A water-jet nozzle spins itself with about 0.4 Nm, and a ring of magnets on its shaft must be slowed without contact or wear; this part is the stationary half of that brake. It sits in an aluminium housing with a 38 mm bore that ends at a shoulder and is open for 29 mm from there. The magnet ring, 31 mm in diameter, occupies 2 to 26 mm from the same shoulder. The shaft goes in from the open end with a 32 mm bearing ahead of the magnets, which must pass through this part to its seat beyond the shoulder. The speed should settle between 800 and 3,500 rpm, and the heat must leave through the housing, which may run 100 K warmer than the workshop. 40 nozzles a year use one each.

Magnets passing a conductor raise eddy currents in it, and these brake the shaft without touching it. Copper suits this best among common metals: it conducts current well, so the brake bites at low speed, and it carries the heat away.

The part is a plain tube, turned from bar. Its 33 mm bore leaves 1 mm round the magnets, close enough for a strong field and wide enough for bearing play. It also lets the 32 mm bearing through with just under 0.5 mm all round, so it can't be made much smaller. The wall is 2.5 mm. At 28 mm long it covers the 24 mm magnet with 2 mm over at each end.

It must not turn or lose contact with the housing, so it is 0.08 mm over size and goes into the warmed housing. Aluminium grows more than copper, but 100 K cost only about 0.03 mm of that grip. At an estimated 1,100 rpm, 0.4 Nm make 46 W of heat; speed and temperature are still to be tested.

The model, in CadQuery:

```python
"""Brake sleeve, about z. The housing's shoulder is at z = 162, and its open end lies toward smaller z."""

import cadquery as cq

SHRINK = 0.08
EDGE = 0.5
NOZZLE_S = (118, 178)
NOZZLE_BEARING_S = (120, 164)

start, end = NOZZLE_S[0] + 16, NOZZLE_BEARING_S[1] - 2

result = (
    cq.Workplane("XY", origin=(0, 0, start))
    .circle((38 + SHRINK) / 2)
    .circle(33 / 2)
    .extrude(end - start)
    .edges("%CIRCLE")
    .chamfer(EDGE)
)
```
